- Closes the underside of a press's stand, which is also its electrical cabinet, and holds the four legs in place.
- Datum: x from the middle, y from the stand's front face, in mm.
- Outer sheets: inner faces at x ±384.8, y 2.7 and y 747.3. The front corners are bent with an inside radius of 3.
- A leg recess enters from the front. Its walls' cabinet-side faces lie at x ±253.7 and y 192.7.
- Legs: 60 square tube, corner radius 8, centred at x ±314, y 68 and 682. They stand on foot plates whose tops lie level with this part's underside.
- A brass earth bar sits on top, with M5 screws at x 85 and 195, y 560. They reach 5 below its seat.
- The legs carry the machine's weight; this part carries only cabinet gear.
- Indoor workshop dust. 150 a year.

The legs have to reach the foot plates, so the floor is a flat plate with four square holes, and no machine weight passes through it. S235 suits welding to legs and sheets, and a laser cuts the outline, the recess and the holes in one go.

Each hole is 60.6 mm for a 60 mm tube, with the tube's 8 mm corner radius. Its centre is shifted 0.3 mm inward, so the hole's outer edges lie exactly where the leg's outer faces belong. The welder pushes each leg into the outer corner and tacks it, and the play does not add up across the stand.

The outline follows the inner faces of the cladding and steps round the leg recess. The plate is 4.76 mm thick, which gives the earth bar's M5 screws nearly one diameter of thread without nuts underneath. The bar's seat is masked when the stand is coated, so that it makes contact.

The part in CadQuery (millimetres):

```python
"""Stand floor."""

import cadquery as cq

SIDES = (-1, 1)
stand_w = 775
stand_d = 750
skin = 2.66
skin_r = 3
floor_t = 4.76
tube = 60
tube_wall = 4
leg_play = 0.6  # each leg is tacked against the outer corner of its socket
leg_x, leg_front = 314, 68
leg_rear = stand_d - leg_front
inside_x, inside_rear = stand_w / 2 - skin, stand_d - skin
knee_w = 502
knee_far = 190
earth_bar_at = (140, 560)
earth_bar_holes = 110

earth_holes = [(earth_bar_at[0] + s * earth_bar_holes / 2, earth_bar_at[1]) for s in SIDES]

notch_x, notch_y = knee_w / 2 + skin, knee_far + skin
sockets = [(s * (leg_x - leg_play / 2), y) for y in (leg_front + leg_play / 2, leg_rear - leg_play / 2) for s in SIDES]
socket = cq.Sketch().rect(tube + leg_play, tube + leg_play).vertices().fillet(2 * tube_wall)

result = (
    cq.Workplane("XY")
    .polyline([(-inside_x, skin), (-notch_x, skin), (-notch_x, notch_y), (notch_x, notch_y), (notch_x, skin),
               (inside_x, skin), (inside_x, inside_rear), (-inside_x, inside_rear)])
    .close()
    .extrude(floor_t)
    .edges("|Z and <Y and (<X or >X)")
    .fillet(skin_r)
    .pushPoints(sockets)
    .placeSketch(socket)
    .cutThruAll()
    .pushPoints(earth_holes)
    .circle(5 / 2)
    .cutThruAll()
)
```
